Needed: 50,000 rods a year, each joining the handle of a hand air pump to its piston.

- The piston's rear face and the floor of the handle's socket are 178 mm apart. Both have M4 holes tapped 9.2 mm deep.
- The handle's socket is 8 mm deep. It and the pump's guide are bored to suit the rod, which may be up to 7 mm in diameter.
- The rod slides through the guide at every stroke, greased but exposed to grit and rain when drawn out.
- Push and pull: 200 N.
- Side load: 50 N at the handle's end, 193.5 mm beyond the guide when fully drawn, with no lasting bend.
- Weight matters, so the rod should be no thicker than the side load asks.

The side load sets the diameter. It bends the rod with 50 N x 193.5 mm = 9,675 N·mm. At 6 mm that gives 456 MPa; at 5 mm it gives 788 MPa, past the yield of about 770 MPa for tempered 42CrMo4 at 30 HRC. So the rod is 6 mm, in tempered steel.

The push is less severe. Taken as a 193 mm column free at one end, the rod buckles at about 885 N, against 200 N.

It is cut from bright bar already tempered, so the sliding surface needs no turning. Chrome plating, 10 µm thick, guards it against grit and rust.

Both ends carry the same M4 stud, 8 mm long, so one set-up serves both and the rod can be fitted either way round. A 1.5 mm relief behind each thread lets piston and handle pull up against the rod's shoulders, which are 178 mm apart.

The model, in FreeCAD:

```python
"""Rod."""

import FreeCAD as App
import Part
from FreeCAD import Vector

LEAD = 0.5
RELIEF_W, RELIEF_DROP = 1.5, 1  # thread relief: width, and diameter under the thread
ROD_D, ROD_L = 6, 178  # between its shoulders
STUD_D = 4
STUD_L = 8

neck_d = STUD_D - RELIEF_DROP

stud = Part.makeCylinder(STUD_D / 2, STUD_L - RELIEF_W, Vector(0, 0, -STUD_L))
tip = [e for e in stud.Edges if e.CenterOfMass.z < -STUD_L + 0.01]
stud = stud.makeChamfer(LEAD, tip)
neck = Part.makeCylinder(neck_d / 2, RELIEF_W, Vector(0, 0, -RELIEF_W))
top_stud, top_neck = [
    s.mirror(Vector(0, 0, ROD_L / 2), Vector(0, 0, 1)) for s in (stud, neck)
]

rod = Part.makeCylinder(ROD_D / 2, ROD_L)
rims = [e for e in rod.Edges if isinstance(e.Curve, Part.Circle)]
rod = rod.makeChamfer(0.3, rims)

result = rod.multiFuse([neck, stud, top_neck, top_stud])
Part.show(result)
```
